All outside cables of a linear axis unplug at the rear end of its motor cover, and 400 pieces a year are needed to close that end and hold three panel sockets and an M4 earth stud. About the cover's axis, the end measures 86 mm wide and 74 mm high, with a band about 38 mm wide raised 3 mm above and below, and is tapped M3 at ±38 mm across and ±32 mm up. Each socket goes in from inside with its leads on, has a 16 mm nose and a flange 34 × 18 mm tapped M3 at 13 mm either side of its middle, and must stand hand plugging in a dry room; a moving slider passes 45.5 mm from the axis on one side.

This is a flat panel full of holes, so it is laser cut in one pass from 3 mm 5052-H32, then tumbled and anodised. At 3 mm it stays stiff when a plug is pushed home.

The outline follows the cover's end exactly, raised bands included. It therefore covers the raw edge and stays 2.5 mm clear of the slider.

The sockets stand in a row at 25 mm pitch with their flanges upright. That leaves 7 mm between flanges and 8.5 mm of metal between the 16.5 mm holes. The holes pass only the noses; the flanges bear on the inside, so a push on the plug goes into their M3 screws and a pull goes straight into the plate. The earth stud's hole lies 27 mm below the axis, under the flanges, where a ring terminal has room. Anodising insulates, so a toothed lock washer goes between the terminal and the plate and bites through to bare metal; without it the panel may not be earthed.

The model, in OpenSCAD:

```openscad
// Socket plate.

$fn = 96;

COVER_W = 86;
COVER_H = 74;
COVER_R = 6;
BAND_W = 38;
BAND_H = 3;
BAND_R = 1;
SCREW_PORTS = [76, 64];
SOCKET_PLATE_T = 3;
SOCKET_PITCH = 25;
SOCKET_Z = -2;
SOCKET_SCREW_PITCH = 26;
SOCKET_NOSE_D = 16;
EARTH_STUD = [12.5, -27];
CLEARANCE_M3 = 3.4;
CLEARANCE_M4 = 4.5;

SOCKETS = [for (x = [-SOCKET_PITCH, 0, SOCKET_PITCH]) [x, SOCKET_Z]];

function pair(pitch, middle = 0) = [middle - pitch / 2, middle + pitch / 2];

module holes(points, d) {
    for (p = points)
        translate(p) circle(d = d);
}

// A rounded box with a raised band on top and below.
module cover_outline() {
    y = COVER_W / 2;
    z = COVER_H / 2;
    band = BAND_W / 2;

    // round the band's outer corners, then its inner ones
    offset(r = BAND_R) offset(delta = -BAND_R)
        offset(r = -BAND_R) offset(delta = BAND_R)
            union() {
                offset(r = COVER_R)
                    square([2 * (y - COVER_R), 2 * (z - COVER_R)], center = true);
                polygon([
                    [band, -z - BAND_H], [band + BAND_H, -z],
                    [band + BAND_H, z], [band, z + BAND_H],
                    [-band, z + BAND_H], [-band - BAND_H, z],
                    [-band - BAND_H, -z], [-band, -z - BAND_H]
                ]);
            }
}

linear_extrude(SOCKET_PLATE_T)
    difference() {
        cover_outline();

        // cover screws
        holes([for (x = pair(SCREW_PORTS[0]), y = pair(SCREW_PORTS[1])) [x, y]], CLEARANCE_M3);

        // earth stud
        holes([EARTH_STUD], CLEARANCE_M4);

        // sockets
        holes(SOCKETS, SOCKET_NOSE_D + 0.5);

        // socket screws
        holes([for (s = SOCKETS, y = pair(SOCKET_SCREW_PITCH, s[1])) [s[0], y]], CLEARANCE_M3);
    }
```
